At the tip of each drone arm, an upper and a lower motor post sit on an 80 mm tube between two side plates. The outer end is open. This piece closes it against rain and dust.

Requirements, from the tube's axis:

- the end face is flat, 86 mm wide over the side plates and 114 mm high;
- each post offers two M5 threads in that face, 18 mm either side of the axis and 46 mm above or below it;
- it carries no thrust, only vibration and airflow;
- it sits 2 m from the aircraft's centre, where every gram loads the fold and the arm;
- -20 to 65 °C, wet;
- it comes off for inspection;
- 240 a year, with no moulds.

With no thrust to carry, a light sheet will do. A plate of 86 × 114 × 3 mm weighs about 41 g in phenolic laminate and 79 g in aluminium. Aluminium of 1.5 mm would weigh 40 g and be about as stiff, so weight alone does not decide; the laminate is chosen because it needs no anodising against the wet. The laminate is stiff enough to span the tube's open end and stands the temperature and the wet.

The outline matches the end face, so the plate also covers the edges of both side plates, and its corners are rounded to 5 mm. Four 5.5 mm holes at ±18 and ±46 mm take the M5 screws. They leave 8 mm of laminate to the top and bottom edges, enough to keep a screw from splitting out.

It is cut on the router from flat sheet that is taped to the spoil board. No clamp stands in the cutter's way, and outline and holes are cut in one set-up.

CAD program (build123d, mm):

```python
"""Face plate."""

from build123d import *

ARM_TUBE = (80, 3)
PLATE_T = 3
PLATE_H = 114
PLATE_R = 5
FACE_SCREW = (18, 46)
CLEAR = {4: 4.5, 5: 5.5, 6: 6.6, 8: 9, 10: 11}
SIDES = (1, -1)


def corners(w, l, z=0):
    return [Vector(a * w / 2, b * l / 2, z) for a in SIDES for b in SIDES]


with BuildPart() as part:
    with BuildSketch():
        RectangleRounded(ARM_TUBE[0] + 2 * PLATE_T, PLATE_H, PLATE_R)
        with Locations(*corners(2 * FACE_SCREW[0], 2 * FACE_SCREW[1])):
            Circle(CLEAR[5] / 2, mode=Mode.SUBTRACT)
    extrude(amount=PLATE_T)

result = part.part
```
